A drone motor turns a propeller at up to 34,000 rpm, with 8.5 N of thrust upward and 0.1 N m. Its shaft is your part. Heights count from the motor's mounting face.

Two ball bearings, 4 mm in bore, sit at 0.3 to 4.3 and 4.9 to 8.9. Their inner rings are 5.6 mm outside, and only these may be touched. The rotor's cap, with a 5.0 mm bore, occupies 9.7 to 13.2 and must not slip. On it rests the propeller: 5.0 mm bore, 6 mm high, removable, and centred closely. An M5 nut, 5.9 mm high, clamps it; the nut's pull must not reach the bearings. Below, an M2 screw with a washer holds the shaft in the lower bearing, with 0.1 mm of end play.

Blades strike things, and propellers are changed often. 20,000 a year.

Blade strikes and close bearing fits call for a hard, straight shaft. I turn and thread it soft in 420 stainless steel, harden it, then grind the journal and both seats in one holding, so that they share an axis.

The journal is 3.99 mm for the bearings. Above them a 5.2 mm step, 0.2 mm high, touches only the inner ring. Next comes a 7.5 mm flange under the cap. The nut clamps propeller and cap against this flange, and the bearings feel none of it. The cap's seat is 5.02 mm, a press fit; the propeller's is 4.98 mm, so that it slides on and stays centred.

The lower end is tapped M2, 4.5 mm deep, for the screw that carries the thrust. It stands 0.1 mm out of the lower bearing, which sets the end play. A 2.5 mm hole, 9 mm deep, takes about 0.3 g out of the threaded top.

CAD program (build123d, mm):

```python
"""Motor shaft. M5 for the propeller nut above, M2 for the end screw below."""

from build123d import *

M2 = 2
M2_PITCH = 0.4
LEAD_IN = 0.3  # chamfer of the shaft's lower end; the lower bearing starts at the same height
STATOR_H = 5
STATOR_Z = 3.9
BELL_SEAT = 13.2
CAP_HUB_Z = 9.7
TUBE_H = STATOR_Z + STATOR_H
BEARING_ID = 4
BEARING_W = 4
BEARING_Z = (LEAD_IN, TUBE_H - BEARING_W)
SHAFT_D, SHAFT_PRESS, SHAFT_PLAY, END_PLAY = 5, 0.02, 0.01, 0.1
SHAFT_STEP_D, SHAFT_FLANGE_D, SHAFT_FLANGE_Z = 5.2, 7.5, TUBE_H + 0.2  # the step bears on the inner ring, the flange takes the nut's pull
SHAFT_TOP, SHAFT_TIP_D, SHAFT_TIP_L, SHAFT_HOLE_D, SHAFT_HOLE_L = 26.8, 3.8, 1.3, 2.5, 9
SHAFT_TAP_L = 4.5
PROP_SEAT_D, PROP_SEAT_TOP = 4.98, 17.3  # ground with the journal; it centres the propeller
SHAFT_END = BEARING_Z[0] - END_PLAY

journal, seat, thread, tip = (BEARING_ID - SHAFT_PLAY) / 2, (SHAFT_D + SHAFT_PRESS) / 2, SHAFT_D / 2, SHAFT_TOP - SHAFT_TIP_L
with BuildPart() as shaft:
    with BuildSketch(Plane.XZ):
        Polygon((0, SHAFT_END), (journal - LEAD_IN, SHAFT_END), (journal, SHAFT_END + LEAD_IN), (journal, TUBE_H),
                (SHAFT_STEP_D / 2, TUBE_H), (SHAFT_STEP_D / 2, SHAFT_FLANGE_Z), (SHAFT_FLANGE_D / 2, SHAFT_FLANGE_Z), (SHAFT_FLANGE_D / 2, CAP_HUB_Z),
                (seat, CAP_HUB_Z), (seat, BELL_SEAT), (PROP_SEAT_D / 2, BELL_SEAT), (PROP_SEAT_D / 2, PROP_SEAT_TOP), (thread, PROP_SEAT_TOP),
                (thread, tip - (SHAFT_D - SHAFT_TIP_D) / 2), (SHAFT_TIP_D / 2, tip), (SHAFT_TIP_D / 2, SHAFT_TOP), (0, SHAFT_TOP), align=None)
    revolve()
    with Locations((0, 0, SHAFT_TOP)):
        Hole(SHAFT_HOLE_D / 2, SHAFT_HOLE_L)
    with Locations(-Plane.XY.offset(SHAFT_END)):
        Hole(M2 / 2, SHAFT_TAP_L)
        Hole((M2 - M2_PITCH) / 2, SHAFT_TAP_L + 3 * M2_PITCH)

result = shaft.part
```
